A motor's protective earth wire needs a reliable connection to its aluminium frame, which can be undone when the lead is changed.

- Frame: painted, with a flat top and a 3.0 mm through hole. The wall is 4.1 mm thick there, and nothing may stand out inside it.
- Wire: 0.75 mm², in a ferrule 1.5 mm across and 6 mm long. It comes in level, at least 1.5 mm above the frame, and must be clamped from above with a hand tool.
- Room: a 5.0 mm hole in a gasket round the foot, and 6.9 mm of height under a plastic cover.
- It must not turn or lift while the wire is clamped.
- Air inside the cover may reach 100 °C. Contact with aluminium and copper must not corrode.
- 12,000 pieces a year.

A pillar terminal does this in one piece: a screw from above presses the ferrule in a cross hole. Free-cutting brass C360 turns quickly, and tin protects the contact with both metals.

The shank is 3.2 mm over its knurl and 3.4 mm long, and ends inside the 4.1 mm wall. The 3.0 mm hole may come out of drilling 0.06 mm too wide. A knurl only 0.05 mm over it could then turn; this one still has 0.14 mm of bite on the diameter. The pillar is 4.8 mm across, which passes the gasket and leaves 0.9 mm of wall round an M3 thread. Its shoulder bears on the frame's paint, which insulates, so the earth path runs through the knurl alone: the hole must be masked, or drilled after painting.

The cross hole is 1.6 mm, 0.1 mm over the ferrule, with its centre 2.4 mm up. At 6.2 mm the pillar clears the cover, and a 3 mm set screw still lies wholly in the thread above the ferrule.

The part in FreeCAD (millimetres):

```python
"""Earth terminal. A pillar terminal with a knurled shank, drawn as a plain cylinder over the knurl; its set screw clamps the earth core's ferrule, which enters along y."""

import math
import FreeCAD as App
import Part
from FreeCAD import Vector

EDGE = 0.3
METRIC = {2.5: (0.45, 2.05, 2.9), 3: (0.5, 2.5, 3.4), 4: (0.7, 3.3, 4.5)}
EARTH_D = 4.8
EARTH_H = 6.2
EARTH_SHANK = (3, 3.4)
EARTH_FIT = 0.2  # the knurl over its hole, which may be drilled 0.06 too wide
EARTH_WIRE_H = 2.4
EARTH_WIRE_HOLE = 1.6
EARTH_TAPPED = (3.8, 4.6)


def slope(angle):
    return math.tan(math.radians(angle))


def drilled(d, depth, start):
    """A blind hole along -z from start down to depth, with the drill's point."""
    point = d / 2 / slope(59)
    bore = Part.makeCylinder(d / 2, depth - start, Vector(0, 0, -depth))
    return bore.fuse(Part.makeCone(0, d / 2, point, Vector(0, 0, -depth - point)))


def tapped_hole(size, depths):
    thread, depth = depths
    core = METRIC[size][1]
    hole = Part.makeCylinder(size / 2, thread, Vector(0, 0, -thread))
    return hole.fuse(drilled(core, depth, thread)).removeSplitter()


def earth_body():
    """From the tip of the shank to the top; z = 0 bears on the frame."""
    shank, length, r = (EARTH_SHANK[0] + EARTH_FIT) / 2, EARTH_SHANK[1], EARTH_D / 2
    tip = Part.makeCone(shank - EDGE, shank, EDGE, Vector(0, 0, -length))
    knurl = Part.makeCylinder(shank, length - EDGE, Vector(0, 0, EDGE - length))
    pillar = Part.makeCylinder(r, EARTH_H - EDGE)
    top = Part.makeCone(r, r - EDGE, EDGE, Vector(0, 0, EARTH_H - EDGE))
    return tip.multiFuse([knurl, pillar, top]).removeSplitter()


terminal = earth_body()
terminal = terminal.cut(tapped_hole(3, EARTH_TAPPED).translated(Vector(0, 0, EARTH_H)))
wire_hole = Part.makeCylinder(EARTH_WIRE_HOLE / 2, 2 * EARTH_D, Vector(0, EARTH_D, EARTH_WIRE_H), Vector(0, -1, 0))
terminal = terminal.cut(wire_hole).removeSplitter()

result = terminal
Part.show(result)
```
